In a tug, the drive unit slides up and down on two vertical rods that hang from a folded steel bridge. Each rod's lower end is held by a foot bracket. This part carries that bracket from the bridge.

From the floor and a cross plane ahead of the bridge, y to the rear:
- Bridge top: underside at z = 280. Apron: rear face at y = 245, reaching down to z = 125. The bend between them has a 5 mm inner radius. Both can be welded to.
- The rod's axis is at y = 325, 29 mm inside this part's inner face.
- The foot bracket has two M6 threads at y = 313 and 337, z = 130. It must shift slightly before tightening.
- Loads at the rod's end, z = 100: 330 N in any level direction, 260 N down.
- Beside this part, the turning drive unit reaches forward to y = 413.
- Two per tug, 100 a year.

Welding into the corner of top and apron gives this part two edges at right angles, so a flat plate is stiff enough without a fold. It is laser-cut from 5 mm S235, the same shape for left and right.

Along the top it is welded from y = 253 to 397, and down the apron to z = 125. The rear edge slopes in below, where the plate only has to reach past the bracket. At y = 397 it stays 16 mm clear of the turning drive. The upper front corner is cut off by 8 mm to miss the bridge's bend.

The plate runs down to z = 115, which leaves 15 mm under the screws' centres. Their 6.6 mm holes give the bracket its float. The 330 N bend the plate most when they act sideways: 330 x 59 / (132 x 5² / 6) = 35 MPa across the line from the apron's foot to the rear edge at z = 185.

The model, in FreeCAD:

```python
"""Bridge cheek. Welded into the corner of the bridge's top and apron; it carries a guide rod's foot."""

import FreeCAD as App
import Part
from FreeCAD import Vector

BRIDGE = (240, 595)
BRIDGE_T = 5
BRIDGE_TOP = 285
APRON_FOOT = 125
BRIDGE_UNDER = BRIDGE_TOP - BRIDGE_T
GUIDE_ROD_Y = 325
ROD_FOOT_W = 44
FOOT_SCREW_Y = 12
FOOT_SCREW_Z = 130
CLEAR = {3: 3.4, 4: 4.5, 5: 5.5, 6: 6.6, 8: 9, 10: 11}  # clearance holes
X = Vector(1, 0, 0)
SIDES = (-1, 1)


def holes(piece, d, spots, way, length=60):
    """Holes through the piece in work, each centred on its spot."""
    return piece.cut([Part.makeCylinder(d / 2, length, spot - way * (length / 2), way) for spot in spots])


front, rear, low = BRIDGE[0] + BRIDGE_T, GUIDE_ROD_Y + ROD_FOOT_W / 2 + 5, FOOT_SCREW_Z - 15
shape = [(front, APRON_FOOT), (front + 40, low), (rear, low), (rear, low + 40), (rear + 45, BRIDGE_UNDER), (front + 8, BRIDGE_UNDER), (front, BRIDGE_UNDER - 8)]
outline = Part.makePolygon([Vector(-BRIDGE_T / 2, y, z) for y, z in shape + shape[:1]])
cheek = Part.Face(outline).extrude(X * BRIDGE_T)
cheek = holes(cheek, CLEAR[6], [Vector(0, GUIDE_ROD_Y + side * FOOT_SCREW_Y, FOOT_SCREW_Z) for side in SIDES], X)

result = cheek
Part.show(result)
```
